Two links of a robot arm each have a hand hole over the motors' plugs. The same lid closes both.

Datum: the middle of the hole.
- Hole: 68 x 54 mm.
- Round it, a flat-bottomed pocket, 92.6 x 68.6 with 6.3 mm corners, at least 3.5 deep. The lid must not stand out of it.
- M3 threads in the pocket's floor, at 41.5 to each side and 24 up and down.
- A sponge gasket lies in a step of the floor, 76 x 62 and 1 deep; it is 1.5 thick when free.
- Pressure: 0.01 MPa from either side, so 37 N over the hole.
- IP67, coolant; opened at every service between hires.
- 3,000 a year.

A flat lid is enough, since the step in the casting already sets the gasket's squeeze: the lid only has to lie on metal round it. It is 92 x 68 mm with 6 mm corners, which leaves 0.3 all round in the pocket.

At 3 mm thick it stays below the surface even where the pocket is shallowest. It also takes a full countersink for M3 heads, with metal left under them, so nothing catches a sleeve or a chip. With 37 N over the hole, strength is no issue.

I take 5052 sheet, laser cut. It stands coolant well once painted, and a flat outline needs no tool at 3,000 a year. The four countersunk holes are made in a jig. They lie 4.5 from the short edges, which leaves just over 1 mm of metal outside each head.

The model, in build123d:

```python
"""Service hatch."""

import math
from typing import NamedTuple
from build123d import *

def both(*spots):
    """The spots and their mirror images across the second axis."""
    return [(way * u, v) for u, v in spots for way in ((-1, 1) if u else (1,))]


CLEAR = {2.5: 2.9, 3: 3.4, 4: 4.5, 5: 5.5, 8: 9}
SERVICE = (92, 68)
SERVICE_T = 3
SERVICE_SCREWS = both((41.5, 24), (41.5, -24))


def level(z, way=1):
    """The plane at z that faces up or down."""
    return Plane((0, 0, z), x_dir=(way, 0, 0), z_dir=(0, 0, way))


def spun(plane, angle):
    return Plane(plane.location * Rot(0, 0, angle))


def rounded(corners):
    """A polygon through (x, y) or (x, y, radius) corners."""
    with BuildSketch() as outline:
        Polygon(*[c[:2] for c in corners], align=None)
        for corner in corners:
            if len(corner) == 3 and corner[2]:
                fillet(outline.vertices().sort_by_distance((*corner[:2], 0))[0], corner[2])
    face = outline.sketch.face()
    return Sketch([face if face.normal_at().Z > 0 else -face])


def frame(u0, u1, v0, v1, r=0):
    return rounded([(u0, v0, r), (u1, v0, r), (u1, v1, r), (u0, v1, r)])


def turned(profile, plane=Plane.XY):
    """The solid of a (radius, height) profile about the plane's normal."""
    with BuildPart() as body:
        revolve(plane.location * Plane.XZ.location * rounded(profile), Axis(plane.origin, plane.z_dir))
    return body.part


class Cut(NamedTuple):
    """A machined feature, repeated at spots of a plane that faces the tool.

    The plane is the mouth of a hole (bore, drill, tap, ream, sink), and the floor of what is milled (face, pocket, rim, groove, lands)."""

    kind: str
    plane: Plane
    at: tuple
    d: float
    depth: float
    through: bool = False
    size: tuple = None
    outline: Sketch = None
    pitch: float = None
    turns: tuple = (0,)


CENTRE = ((0, 0),)


def countersunk(plane, at, screw, depth):
    """For ISO 10642 heads."""
    return Cut("sink", plane, at, CLEAR[screw], depth, True, size=(2.24 * screw,))


def pilot_hole(cut):
    """Diameter and full depth of the drill that goes before a tap or reamer."""
    return (round(cut.d - cut.pitch, 2), cut.depth + cut.size[0] * cut.pitch) if cut.kind == "tap" else (round(cut.d - 0.2, 1), cut.depth + 1)


def cutter(cut):
    """What the feature takes away, about the origin."""
    r, deep = cut.d / 2, cut.depth
    if cut.kind in ("face", "pocket", "rim", "groove", "lands"):
        with BuildPart() as room:
            with BuildSketch():
                if cut.kind in ("groove", "lands"):
                    add(cut.outline)
                elif cut.kind == "rim":
                    add(offset(cut.outline, cut.d, mode=Mode.PRIVATE))
                    add(cut.outline, mode=Mode.SUBTRACT)
                elif cut.size == (cut.d, cut.d):
                    Circle(r)
                else:
                    add(frame(-cut.size[0] / 2, cut.size[0] / 2, -cut.size[1] / 2, cut.size[1] / 2, r))
            extrude(amount=deep)
        return room.part
    mouth = cut.size[0] if cut.kind == "bore" else cut.size[0] / 2 - r if cut.kind == "sink" else 0
    wall = [(0, 0.5), (r + mouth, 0.5), (r + mouth, 0), (r, -mouth)] if mouth else [(0, 0.5), (r, 0.5)]
    if cut.through or cut.kind == "bore":
        return turned(wall + [(r, -deep - 0.5 * cut.through), (0, -deep - 0.5 * cut.through)])
    core, bottom = pilot_hole(cut)
    return turned(wall + [(r, -deep), (core / 2, -deep), (core / 2, -bottom), (0, -bottom - core / 2 * math.tan(math.radians(20)))])


def spots(plane, at=CENTRE):
    return [plane.location * Pos(*spot) for spot in at]


def machine(cuts):
    """Takes the features out of the part that is being built."""
    for cut in cuts:
        tool = cutter(cut).solid()
        add([place * tool for angle in cut.turns for place in spots(spun(cut.plane, angle), cut.at)], mode=Mode.SUBTRACT, clean=False)


def centred(size, r, grown=0):
    """The edges and the corner radius of a rectangle about the origin."""
    return -size[0] / 2 - grown, size[0] / 2 + grown, -size[1] / 2 - grown, size[1] / 2 + grown, r + grown


def service_outline():
    return frame(*centred(SERVICE, 6))


def service_cuts():
    return [countersunk(level(SERVICE_T), SERVICE_SCREWS, 3, SERVICE_T)]


outline = service_outline()
thickness = SERVICE_T
cuts = service_cuts()

with BuildPart() as piece:
    extrude(outline, thickness)
    machine(cuts)

result = piece.part
```
